In the frame under a furnace's booster pump, a horizontal rail on each side joins two upright legs and carries a short strut that props the middle of the frame's top plate. The legs are 76 mm square, their corners rounded at 12, with 384 clear between them, the rail lies on their common centreline, and the strut, 50 wide across the rail and 76 long along it with a 4 mm wall, stands on top at mid-span. The booster is estimated at 400 kg, so allow 2 kN down through each strut; the frame stands indoors, and with two rails in each furnace the yearly need is 24.

This is a short beam with its load in the middle, and it also ties two legs together. Square hollow section does both, and sawing it to length is the whole job. I use S235, 50 × 50 with a 4 mm wall, 384 long with square ends that fit between the legs.

Taken as simply supported, 2 kN × 384/4 is 192 N·m. The section modulus is about 9500 mm³, so the stress is 20 MPa. The welded ends lower it further.

The width follows from the strut. At 50 both are equally wide, so the strut's side walls stand over the rail's side walls and don't press on the middle of an unsupported 4 mm face. The rail's own corners are rounded at 8, though, so under those walls a gap opens from 1 mm at their inside to 8 mm at their outside. The weld must fill it along both sides, or the load goes through the strut's end walls into that face. Against the 76 mm legs, the rail leaves 13 mm on each side, but only 1 mm of that is flat before the leg's corner rounds away. A 4 mm fillet weld all round its end still lands, as the corner has dropped only 0.4 mm at the weld's toe.

The part in FreeCAD (millimetres):

```python
"""Frame rail, drawn standing on one end: z runs along its length, from leg to leg."""

import FreeCAD as App
import Part
from FreeCAD import Vector

SKID_Y0 = -1868
SKID_Y1 = -1332
LEG = 76


def block(x0, x1, y0, y1, z0, z1, r):
    box = Part.makeBox(x1 - x0, y1 - y0, z1 - z0, Vector(x0, y0, z0))
    corners = [e for e in box.Edges if abs(e.Vertexes[0].Z - e.Vertexes[1].Z) > 0.001]
    return box.makeFillet(r, corners)


def box_tube(w, h, wall, z0, z1):
    outer = block(-w / 2, w / 2, -h / 2, h / 2, z0, z1, 2 * wall)
    inner = block(wall - w / 2, w / 2 - wall, wall - h / 2, h / 2 - wall, z0, z1, wall)
    return outer.cut(inner)


result = box_tube(50, 50, 4, 0, SKID_Y1 - SKID_Y0 - 2 * LEG)
Part.show(result)
```
